The front end of a binocular barrel shows a threaded lock ring that holds the alignment, and it takes the knocks when the glasses are put down. Design what covers and protects it; it must come off for realignment and carries no optics. Measured back from the barrel's front face, the barrel is 38.2 mm across for 6 mm, then has an M39 × 0.5 outside thread up to 12 mm, where leather of 39 mm diameter begins. The lock ring sits inside a 36.5 mm thread, 0.2 mm below the front face. The lens, 30 mm clear, lies 5.5 mm behind that face and sees 3.1° to each side. We need 24,000 a year.

Since it must come off and go back on, it is a cap that screws onto the barrel's thread. It is turned from aluminium 6061 and painted gloss black, with the thread masked.

A 2 mm lip seats on the barrel's front face. The lock ring lies 0.2 mm deeper, so screwing the cap down cannot disturb the alignment. The lip's 34.5 mm mouth covers the joint round the lock ring. The lens needs only 30 + 2 × 7.5 × tan 3.1° = 30.8 mm there, so nothing of the view is lost.

The cap is 40.5 mm across, which leaves 0.75 mm of wall over the thread, and 14 mm long, so it ends where the leather begins. The crests of its thread, 38.46 mm across, slide over the plain nose first, which lines the fine thread up before it catches. The front edges are rounded, 1.5 mm outside and 0.8 mm at the mouth.

CAD program (CadQuery, mm):

```python
"""Trim cap. Its lip seats on the barrel's nose, clear of the lock ring.

Z runs back from the cap's own front, which lies 2 mm ahead of the barrel's front face.
"""

import cadquery as cq

BARREL_L = 23
BAND_L = 11
NOSE_L = 6
TRIM_THREAD, TRIM_D, TRIM_L, TRIM_LIP, TRIM_MOUTH = (39, 0.5), 40.5, 14, 2, 34.5


def core(thread):
    """The bore that an inside thread is cut in."""
    return round(thread[0] - 1.08 * thread[1], 2)


def spun(*outline):
    """A round body from the (diameter, z) corners of its section."""
    return (
        cq.Workplane("XZ")
        .polyline([(d / 2, z) for d, z in outline])
        .close()
        .revolve(360, (0, 0), (0, 1))
    )


TRIM_THREAD_L = BARREL_L - NOSE_L - BAND_L + 0.8

d, bore, end = TRIM_THREAD[0], core(TRIM_THREAD), TRIM_L - TRIM_THREAD_L
cap = spun((TRIM_MOUTH, 0), (TRIM_D, 0), (TRIM_D, TRIM_L), (d, TRIM_L), (d, end), (bore, end), (bore, TRIM_LIP), (TRIM_MOUTH, TRIM_LIP))
cap = cap.faces("<Z").edges(cq.selectors.RadiusNthSelector(-1)).fillet(1.5)
cap = cap.faces("<Z").edges(cq.selectors.RadiusNthSelector(0)).fillet(0.8)

result = cap
```
